Under the deck of a driverless vehicle hangs a 25 kg battery. Design what carries it between two frame tubes.

Datum: the floor, below the battery's centre; x points forward.

- Battery: 206 mm in x, 336 mm in y, 224 mm high, on two rubber strips 3 mm thick centred at x = ±60.
- Rear tube: steel face at x = -114, from 116 to 156 mm up. Front tube: face at x = +114, from 246 to 286 mm up. Both may be welded to.
- The battery's plug is in its rear face, 227 mm up, and needs a hand's room.
- A hold-down strap runs over the battery in y, with one M5 screw from above at y = ±181. Allow 5 mm above the battery; the deck's underside is at 286.
- Keep 35 mm clear of the floor.
- 60 a year.

The two tubes lie at different heights, so the tray is a U with unequal sides, laser cut and bent from one 3 mm sheet of S235. It is 228 mm wide outside and fits between the tube faces. The rear side is 100 mm high and overlaps its tube by 30 mm; the front one is 220 mm high and overlaps by 20 mm. Both are welded there. The low rear side also leaves the plug open to a hand.

The underside is 46 mm above the floor. Each rubber strip brings 123 N, about 52 mm from a side: 6.4 N m on a floor 336 mm wide gives some 13 MPa, so bumps are covered.

The ends stay open, because the strap's legs hold the battery there. Two tongues, 56 mm wide and 24 mm long, reach out under those legs. Their 7 mm holes take M5 rivet nuts, since 3 mm of sheet holds too few threads for a screw that is undone at each battery change.

The part in build123d (millimetres):

```python
"""Battery tray. It hangs between a lower and an upper cross tube; the strap is screwed to its two tongues.
z = 0 is its underside, 46 above the floor."""

from types import SimpleNamespace as Sizes
from build123d import *

RIVET = {4: Sizes(d=6, l=10, plain=4.5), 5: Sizes(d=7, l=12, plain=5)}  # rivet nuts: hole, length as set, and depth to the thread
DECK = 290  # the deck's top, above the floor
DECK_T = 4
TUBE = 40
INNER_X = 222
OUTER_X = 490
CASTOR = Sizes(x=OUTER_X, y=252, d=80, w=32, h=108, plate=(85, 100, 3), holes=(60, 80), trail=32, hub=40, axle=10, t=2.5, race=64, race_h=10)
CASTOR_PLATE = (196, 170, 8)
LOWER_Z = CASTOR.h + CASTOR_PLATE[2] + TUBE / 2
UPPER_Z = DECK - DECK_T - TUBE / 2
BATTERY = (206, 336, 224)
TRAY = Sizes(t=3, low=46, tongue=(56, 24))
STRAP = Sizes(w=40, foot=21, screw_y=BATTERY[1] / 2 + 13, pad=3, pad_x=60)
STRAP.h = BATTERY[2] + 1.8 * STRAP.pad  # the pad under the strap is squeezed by a fifth
DOWN = (Align.CENTER, Align.CENTER, Align.MAX)
Z = Vector(0, 0, 1)


def drilled(d, deep):
    Cylinder(d / 2, deep, align=DOWN, mode=Mode.SUBTRACT)


def folded(plane, t, radius, *corners):
    """The section of a sheet with square bends: corners lie on its middle line, and radius is the inside one."""
    middle = [Vector(corner) for corner in corners]
    lefts = [Z.cross(b - a).normalized() * t / 2 for a, b in zip(middle, middle[1:])]
    shifts = [lefts[0], *(a + b for a, b in zip(lefts, lefts[1:])), lefts[-1]]
    with BuildSketch(plane) as section:
        Polygon(*[p - s for p, s in zip(middle, shifts)], *[p + s for p, s in zip(middle, shifts)][::-1], align=None)
        for p, s, before, after in zip(middle[1:], shifts[1:], lefts, lefts[1:]):
            inward = s if before.cross(after).Z > 0 else -s
            fillet(section.vertices().sort_by_distance(p - inward)[0], radius + t)
            fillet(section.vertices().sort_by_distance(p + inward)[0], radius)
    return section.sketch


def slab(length, width, t, radius, x=0.0, y=0.0):
    """A plate with round corners that stands on z = 0."""
    with BuildPart() as plate:
        with BuildSketch():
            with Locations((x, y)):
                RectangleRounded(length, width, radius)
        extrude(amount=t)
    return plate.part


side, t, (wide, long) = (OUTER_X - INNER_X - TUBE - TRAY.t) / 2, TRAY.t, TRAY.tongue
with BuildPart() as tray:
    extrude(folded(Plane.XZ, t, t, (-side, LOWER_Z + 10 - TRAY.low), (-side, t / 2), (side, t / 2), (side, UPPER_Z - TRAY.low)), amount=BATTERY[1] / 2, both=True)
    add(slab(wide, BATTERY[1] + 2 * long, t, 6))
    with Locations((0, -STRAP.screw_y, t), (0, STRAP.screw_y, t)):
        drilled(RIVET[5].d, t)

result = tray.part
```
